- Sets the distance between a hinge bracket and the side panel it is screwed to, on a benchtop instrument with a rear-hinged lid. Two per instrument, 3,000 a year.
- Datum: the hinge axis. Two M4 screws cross the joint 76 mm and 19 mm ahead of it, both 12 mm below it.
- The bracket is flat, 3 mm thick, and its lower edge is 24 mm below the axis. The panel's upper edge is 1 mm below the axis. Bracket and panel overlap between those heights, from 8 to about 160 mm ahead of the axis.
- Above the panel, the lid's skirt swings past the bracket's outer face. The skirt's inner face is in line with the panel's. They must not rub, and the slit must stay under 1 mm.
- The hinge loads the bracket with up to 240 N, upward.
- Indoors, dry, out of sight.

The lid's skirt and the side panel share one inner plane, so a bracket screwed straight to the panel would scrape the skirt. A 0.8 mm shim moves the bracket inward by that much and keeps the slit under the 1 mm allowed.

It is one strip, 90 x 20 mm, and not two washers. Washers would touch the bracket only at two spots on one line, and it could rock about that line. The strip backs it over 20 mm of height and is one piece to place. It lies 3 to 23 mm below the hinge axis, so it stays 2 mm under the panel's edge and doesn't show.

The two holes are 4.5 mm, free on M4. The strip is only squeezed, so strength doesn't matter and the sheet's own thickness sets the gap. Galvanised sheet, cut flat, needs no bend and no later coating.

The part in build123d (millimetres):

```python
"""Hinge spacer, drawn flat: x runs rearward and y up, and the hinge axis passes through (499, 328)."""

from build123d import *

Z = Vector(0, 0, 1)
CUT = Mode.SUBTRACT
CLEAR = {2: 2.4, 2.5: 2.9, 3: 3.4, 4: 4.5}
SPACER_T = 0.8
GUARD_SCREWS = [(423, 316), (480, 316)]


def on_z(z, points):
    return [(x, y, z) for x, y in points]


def rods(d, way, length, points=((0, 0, 0),), mode=Mode.ADD):
    add([Solid.make_cylinder(d / 2, length, Plane(p, z_dir=way)) for p in points], mode=mode)


def drill(d, way, depth, points=((0, 0, 0),)):
    rods(d, way, depth, points, CUT)


def outline(*corners):
    """A sketch from corners (u, v) or (u, v, radius)."""
    radii = [c[2] if len(c) > 2 else 0 for c in corners]
    with BuildSketch() as sketch:
        Polygon(*[c[:2] for c in corners], align=None)
        for corner, radius in zip(corners, radii):
            if radius:
                fillet(sketch.vertices().sort_by_distance(corner[:2])[0], radius)
    face = sketch.face()
    return face if face.normal_at().Z > 0 else -face


with BuildPart() as part:
    with BuildSketch():
        add(outline((400, 305, 2), (490, 305, 2), (490, 325, 2), (400, 325, 2)))
    extrude(amount=SPACER_T)
    drill(CLEAR[4], Z, SPACER_T, on_z(0, GUARD_SCREWS))

result = part.part
```
